Body of an optical encoder; it stands still while a hub turns in it. Datum: hub axis and the front bearing's front face, z rearward, mm.

- Two bearings, 24 outside, 5 wide: at z 0 to 5 and 9 to 14. A spring washer and shim, 1.4 high together, push the front one forward with 30 N.
- Hub flange 24 across from z 15; glass disc 56 across, z 17 to 18.
- At (0, -25): an LED, 4.7 across, put in from the front until its 5.4 rim stops at z 0, its light point at z 1.5; and a lens, 8 across with a 1.5 edge, 10 behind that point.
- Board: underside at z 21 on 0.5 shims; M3 screws at radius 34.5, at 60, 180 and 310°.
- Mounting plate at z -1; M3 screws at radius 19.5, at 30 and 210°.
- Room: 90 across, but 83 at 120 and 300°: there the mounting plate's foot screws, at radius 45 with washers 7 across, go in past this part from behind.
- Air at 75 °C; 6,000 a year.

Bearings, lens and board all refer to this one piece, so it is die-cast in A380 and its seats are machined. A rib 2.6 mm thick stands between the two bearing seats: the rear ring bears on it directly, and the washer and shim push from its other side. Its 21.5 mm bore clears the hub.

The plate is 3 mm thick and 78 across, with a rim 7 mm high to stiffen it. The rim's foot is turned to 77 mm with the front seat, so the part can be gripped true for the rear one.

Three posts end at z 20.5 and are faced to one height for the shims. They stand 3.4 mm outside the disc. A tower over the LED holds the lens in an 8.1 mm counterbore whose floor is at z 11.5, which gives the 10 mm. Two pads stand 1 mm forward to meet the mounting plate.

The part in CadQuery (millimetres):

```python
"""Encoder carrier."""

import math
import cadquery as cq

STOCK = 0.5
DRAFT = 1.5
CORE_DRAFT = 3
PITCH = {3: 0.5, 4: 0.7, 5: 0.8, 6: 1.0}
CARRIER_D, CARRIER_T, CARRIER_RIM, CARRIER_BOSS_D, CARRIER_RIB_D, CARRIER_RIB_T = 78, 3, 7, 31, 21.5, 2.6
CARRIER_REGISTER_D = CARRIER_D - 2 * STOCK  # turned with the front seat, and gripped for the rear one
ENCODER_BEARING = (15, 24, 5)  # 6802, shielded
ENCODER_WAVE, ENCODER_SHIM = (23.6, 19.5, 0.3, 1.2), (23.9, 17.1, 0.2)  # the washer is 2.2 high when free, and presses with 30 N
CARRIER_RIB_Z = ENCODER_BEARING[2] + ENCODER_WAVE[3] + ENCODER_SHIM[2]
DISC_BEARING_Z = CARRIER_RIB_Z + CARRIER_RIB_T
CARRIER_BOSS_HIGH = DISC_BEARING_Z + ENCODER_BEARING[2]
EAR_ANGLE = 120
SPRING_SCREW_R, SPRING_PAD_D, SPRING_PAD_HIGH, SPRING_BOSS_HIGH = 19.5, 7, 1, 6
POST_R, POST_D, POST_TAP_DEEP, POST_ANGLES = 34.5, 6, 7, (60, 180, 310)
TRACK_R, TOWER_D, TOWER_BORE, LED_HOLE, LENS_PLAY = 25, 11, 7, 4.8, 0.1
LED_CHIP_Z = 1.5
LENS_D = 8
LENS_EDGE = 1.5
LENS_BACK = 10
LENS_Z = LED_CHIP_Z + LENS_BACK
HUB_EDGE = 0.3
DISC_Z = 17
DISC_T = 1
OPTICAL_GAP, BOARD_SHIM = 0.3, (6, 3.1, 0.5)  # the shims are chosen in steps of 0.1, by a feeler gauge between disc and mask
MASK, SENSOR = (5, 4, 0.5), (6, 5, 2.2)
BOARD_Z = DISC_Z + DISC_T + OPTICAL_GAP + MASK[2] + SENSOR[2]
POST_HIGH = BOARD_Z - BOARD_SHIM[2]


def polar(radius, angle):
    return radius * math.cos(math.radians(angle)), radius * math.sin(math.radians(angle))


def lean(depth, angle):
    return depth * math.tan(math.radians(angle))


def half_section(points):
    """A face to revolve about z, from (radius, z) or (radius, z, corner radius)."""
    corners = [p[:2] for p in points]
    section = cq.Sketch().polygon(corners + corners[:1])
    for p in points:
        if len(p) == 3:
            section = section.vertices(cq.selectors.NearestToPointSelector((p[0], p[1], 0))).fillet(p[2]).reset()
    return cq.Workplane("XZ").placeSketch(section)


def taper(d, high, angle):
    """A drafted boss or core pin, d across at z = 0."""
    section = half_section([(0, 0), (d / 2, 0), (d / 2 - lean(abs(high), angle), high), (0, high)])
    return section.revolve(360, (0, 0, 0), (0, 1, 0))


def drilled_deep(thread, deep):
    return deep + 2 * PITCH[thread]


def tapped(thread, deep):
    """A blind tapped hole along -z: the thread, then the tap drill's run-out and its 140 degree point."""
    r, core, floor = thread / 2, (thread - PITCH[thread]) / 2, -drilled_deep(thread, deep)
    section = half_section([(0, 0), (r, 0), (r, -deep), (core, -deep), (core, floor), (0, floor - lean(core, 20))])
    return section.revolve(360, (0, 0, 0), (0, 1, 0))


SPRING_SCREWS = [polar(SPRING_SCREW_R, EAR_ANGLE + a) for a in (90, 270)]
POSTS = [polar(POST_R, a) for a in POST_ANGLES]


def ring(outside, bore, high):
    return cq.Workplane("XY").circle(outside / 2).circle(bore / 2).extrude(high)


def encoder_carrier_casting():
    rim, boss, top = CARRIER_D / 2, CARRIER_BOSS_D / 2, CARRIER_BOSS_HIGH
    core, tower_high = CARRIER_RIB_D / 2 - STOCK, LENS_Z + LENS_EDGE
    casting = half_section([
        (rim, 0), (rim - 0.2, CARRIER_RIM, 0.6), (rim - 2.3, CARRIER_RIM, 0.6), (rim - 2.6, CARRIER_T, 1), (boss + 0.3, CARRIER_T, 1), (boss, top, 0.6),
        (core + 0.5, top), (core - 0.3, 0)]).revolve(360, (0, 0, 0), (0, 1, 0))
    for x, y in POSTS:
        post = taper(POST_D + 1, POST_HIGH + STOCK - CARRIER_T / 2, DRAFT)
        casting = casting.union(post.translate((x, y, CARRIER_T / 2)))
    tower = taper(TOWER_D + 0.6, tower_high - CARRIER_T / 2, DRAFT)
    casting = casting.union(tower.translate((0, -TRACK_R, CARRIER_T / 2)))
    tower_core = taper(TOWER_BORE - 2 * STOCK, CARRIER_T + 1 - tower_high, CORE_DRAFT)
    casting = casting.cut(tower_core.translate((0, -TRACK_R, tower_high)))
    for x, y in SPRING_SCREWS:
        casting = casting.union(taper(SPRING_PAD_D + 2, SPRING_BOSS_HIGH, DRAFT).translate((x, y, 0)))
        casting = casting.union(taper(SPRING_PAD_D, -SPRING_PAD_HIGH, CORE_DRAFT).translate((x, y, 0)))
    return casting


def carrier_bore():
    """Radius and z from the rear: a bearing seat on each side of a rib."""
    seat, rib, c = ENCODER_BEARING[1] / 2, CARRIER_RIB_D / 2, HUB_EDGE
    return [(seat + c, CARRIER_BOSS_HIGH), (seat, CARRIER_BOSS_HIGH - c), (seat, DISC_BEARING_Z), (rib, DISC_BEARING_Z),
            (rib, CARRIER_RIB_Z), (seat, CARRIER_RIB_Z), (seat, c), (seat + c, 0)]


post_stock = cq.Workplane("XY", origin=(0, 0, POST_HIGH)).circle(CARRIER_D).extrude(2 * STOCK)
bore = half_section([(0, CARRIER_BOSS_HIGH), *carrier_bore(), (0, 0)]).revolve(360, (0, 0, 0), (0, 1, 0))

carrier = (
    encoder_carrier_casting()
    .cut(post_stock)
    .cut(bore)
    .cut(ring(CARRIER_D + 1, CARRIER_REGISTER_D, CARRIER_T))
)
carrier = (
    carrier.copyWorkplane(cq.Workplane("XY", origin=(0, 0, LENS_Z + LENS_EDGE)))
    .pushPoints([(0, -TRACK_R)])
    .cboreHole(TOWER_BORE, LENS_D + LENS_PLAY, LENS_EDGE, LENS_Z + LENS_EDGE - CARRIER_T)
    .pushPoints([(0, -TRACK_R)])
    .hole(LED_HOLE)
)
for x, y in POSTS:
    carrier = carrier.cut(tapped(3, POST_TAP_DEEP).translate((x, y, POST_HIGH)))
carrier = (
    carrier.copyWorkplane(cq.Workplane("XY", origin=(0, 0, POST_HIGH)))
    .pushPoints(SPRING_SCREWS)
    .hole(3)
)

result = carrier
```
